Steadies the upper part of a 30 ml syringe barrel, which stands on a seat further down. The operator changes the barrel by hand, without tools. Datum: barrel axis, at the top face of the holder.

- Holder: 32 mm wide and 9 mm thick, its rear face 28 mm behind the axis. Its top face has M3 threads 10 mm to each side, 23.5 mm behind the axis.
- A plastic sleeve lines the collar: 27.9 mm outside, 8 mm long, with a 31 mm rim that rests on top.
- An M3 thumb screw comes in from the front and passes through the sleeve to the barrel, which is 25 mm thick. Its thread is 9 mm long.
- Glue spills are wiped off.
- Yearly need: 500.

The barrel's weight rests elsewhere, so this collar only takes light side forces and the push of the thumb screw. It is milled from 6061 flat bar, 8 mm thick to match the sleeve's length.

The bore is 28 mm, a slip fit for the sleeve. The collar is as wide as the holder, 32 mm, which leaves 2 mm of wall at the sides. The rim of the sleeve still lies fully on top.

In front the wall is 5 mm thick, because the thumb screw's thread is cut there. The screw's 9 mm of thread is enough to pass this wall and the sleeve and touch the barrel.

Two M3 screws go down into the holder, their heads sunk 3 mm. The front corners have a 1 mm chamfer, since fingers work there at every change of syringe.

The model, in FreeCAD:

```python
"""Upper collar."""

import FreeCAD as App
import Part
from FreeCAD import Vector

CLEAR = {3: 3.4, 4: 4.5, 5: 5.5, 6: 6.6}
SINK = {3: 6.2, 4: 8, 5: 9.5, 6: 11}
SYRINGE_Z = 28
HOLDER_W = 32
HOLDER_T = 9
COLLAR_T = 8
COLLAR_D = 47
COLLAR_SCREWS = 20
SLEEVE_D = 28


def drill(point, way, d, deep):
    return Part.makeCylinder(d / 2, deep, point, way)


def counterbore(point, way, d, deep, sink):
    return drill(point, way, CLEAR[d], deep).fuse(drill(point, way, SINK[d], sink))


wide = HOLDER_W
deep = COLLAR_D
t = COLLAR_T
bore = SLEEVE_D
span = COLLAR_SCREWS
corner = 1
sink = 3

front = SYRINGE_Z - deep
plan = Part.makePolygon([
    Vector(-wide / 2 + corner, front, 0),
    Vector(wide / 2 - corner, front, 0),
    Vector(wide / 2, front + corner, 0),
    Vector(wide / 2, SYRINGE_Z, 0),
    Vector(-wide / 2, SYRINGE_Z, 0),
    Vector(-wide / 2, front + corner, 0),
    Vector(-wide / 2 + corner, front, 0),
])
part = Part.Face(plan).extrude(Vector(0, 0, t))
part = part.cut(Part.makeCylinder(bore / 2, t))
for k in (-1, 1):
    point = Vector(k * span / 2, SYRINGE_Z - HOLDER_T / 2, t)
    part = part.cut(counterbore(point, Vector(0, 0, -1), 3, t, sink))
part = part.cut(drill(Vector(0, front, t / 2), Vector(0, 1, 0), 3, deep - SYRINGE_Z))

result = part.removeSplitter()
Part.show(result)
```
